- One layer of the standing core in an outer-rotor motor. The layers together make 37 mm; 10,000 cores a year.
- Outside: 20 magnets turn round it, with a bore of 73 mm. Run-out needs at least 0.3 mm of radial gap. At 300 rpm the field alternates at 50 Hz.
- Inside: a carrier of 33.94 mm, with a keyway 3.15 mm wide and 1.12 mm deep at 0°. The core passes 12 N m to it.
- Winding: 18 equal coils, one to a tooth, each of 18 turns of three 0.63 mm wires laid in through the slots' mouths.
- Three sensors, 4 mm wide, sit in slots at -60, 0 and 60°, at radius 34.5 to 36.
- End insulators locate by 1.5 mm pins at radius 19.6, ±110°. Teeth stand at 10°, 30° and so on.

At 50 Hz a 4 W/kg sheet loses only 2 to 3 W in the half-kilogram core, so I take 0.5 mm M400-50A and 74 layers. That is 740,000 sheets a year, which pays for a progressive die.

The outside is 72.2 mm, for a 0.4 mm gap. Teeth are parallel, 4.8 mm wide, so the flux density stays even along them. Each tooth's flux splits two ways in the yoke, which therefore needs 2.4 mm; it has 3.3 mm. Slots open 2.4 mm for the wires, and 4.3 mm where a sensor sits.

Six half-sheared pegs, 1.4 mm across and 0.25 mm high, press into the next sheet and hold the pack together. With pegs on every sheet, the die would also lock each pack to the next. So one sheet in 74, the one at the end to which the pegs point, has six 1.4 mm holes punched right through in their place; that also leaves this end flat for its insulator. The program builds this sheet with `END_SHEET = True`, and the other 73 with `False`. Pegs and the 1.6 mm pin holes lie at the roots of teeth, where there is metal to spare. A 3 x 1 mm tab in the bore carries the torque: 12 N m is 706 N, under 10 N a sheet.

The part in CadQuery (millimetres):

```python
"""Lamination. Its half-sheared pegs are pressed into the pits of the next sheet, or into the holes of the pack's end sheet."""

import math
import cadquery as cq

MAGNET_BORE = 78
MAGNET_T = 2.5
AIR_GAP = 0.4
SLOTS = 18
SHEET_T = 0.5
STATOR_BORE = 34
TOOTH_W, TIP_X, SLOT_ROOT, SLOT_OPENING, SLOT_CORNER = 4.8, 34.1, 20.3, 2.4, 0.5
KEY_W, KEY_H, PIN_ANGLES, PIN_R, PIN_HOLE = 3, 1, (-110, 110), 19.6, 1.6
INTERLOCKS, INTERLOCK_R, INTERLOCK_D, INTERLOCK_H = 6, 19.8, 1.4, 0.25
END_SHEET = False  # True for the one sheet in 74 at the pegs' end: through holes instead of pegs part it from the next pack
STATOR_R = MAGNET_BORE / 2 - MAGNET_T - AIR_GAP
SLOT_PITCH = 360 / SLOTS
HALL_SLOTS, HALL_NOTCH = {"U": -60, "V": 0, "W": 60}, 4.3
HALL_ANGLES = tuple(HALL_SLOTS.values())
CARRIER_ANGLE = 180


def polar(r, angle):
    return r * math.cos(math.radians(angle)), r * math.sin(math.radians(angle))


def outline(points):
    """A sheet-thick prism through (x, y) corners; a third number rounds that corner."""
    body = cq.Workplane("XY").polyline([p[:2] for p in points]).close().extrude(SHEET_T)
    for x, y, radius in (p for p in points if len(p) == 3):
        body = body.edges(cq.selectors.NearestToPointSelector((x, y, SHEET_T / 2))).fillet(radius)
    return body


def flank(x):
    """The point of a tooth's flank at x along the tooth, as (along, across) the slot beside it."""
    a = math.radians(SLOT_PITCH / 2)
    return x * math.cos(a) + TOOTH_W / 2 * math.sin(a), x * math.sin(a) - TOOTH_W / 2 * math.cos(a)


def slot_points(angle):
    """The slot at that angle between two parallel teeth, drawn along +x; a Hall sensor's slot opens wider."""
    a = math.radians(SLOT_PITCH / 2)
    mouth = (HALL_NOTCH if angle % 360 in [h % 360 for h in HALL_ANGLES] else SLOT_OPENING) / 2
    root = SLOT_ROOT * math.tan(a) - TOOTH_W / 2 / math.cos(a)
    side = [(SLOT_ROOT, root, SLOT_CORNER), (*flank(TIP_X), SLOT_CORNER / 2), (TIP_X / math.cos(a) - mouth * math.tan(a), mouth), (STATOR_R + 0.4, mouth)]
    return [(x, -y, *r) for x, y, *r in side] + side[::-1]


def keyed_bore():
    """The core's bore, with the tab that keys it to the carrier."""
    key = (
        cq.Workplane("XY")
        .center(-STATOR_BORE / 2, 0)
        .rect(2 * KEY_H, KEY_W)
        .extrude(SHEET_T)
        .edges("|Z")
        .fillet(0.4)
        .rotate((0, 0, 0), (0, 0, 1), CARRIER_ANGLE)
    )
    return cq.Workplane("XY").circle(STATOR_BORE / 2).extrude(SHEET_T).cut(key)


def interlock_places():
    return [polar(INTERLOCK_R, 360 / INTERLOCKS * (k + 0.5)) for k in range(INTERLOCKS)]


lamination = cq.Workplane("XY").circle(STATOR_R).extrude(SHEET_T).cut(keyed_bore())
for k in range(SLOTS):
    angle = SLOT_PITCH * k
    lamination = lamination.cut(outline(slot_points(angle)).rotate((0, 0, 0), (0, 0, 1), angle))

pins = cq.Workplane("XY").pushPoints([polar(PIN_R, a) for a in PIN_ANGLES]).circle(PIN_HOLE / 2).extrude(SHEET_T)
lamination = lamination.cut(pins)

interlocks = cq.Workplane("XY").pushPoints(interlock_places()).circle(INTERLOCK_D / 2)
if not END_SHEET:
    pegs = (
        cq.Workplane("XY")
        .workplane(offset=SHEET_T)
        .pushPoints(interlock_places())
        .circle(INTERLOCK_D / 2)
        .extrude(INTERLOCK_H)
    )
    lamination = lamination.union(pegs)
lamination = lamination.cut(interlocks.extrude(SHEET_T if END_SHEET else INTERLOCK_H))

result = lamination
```
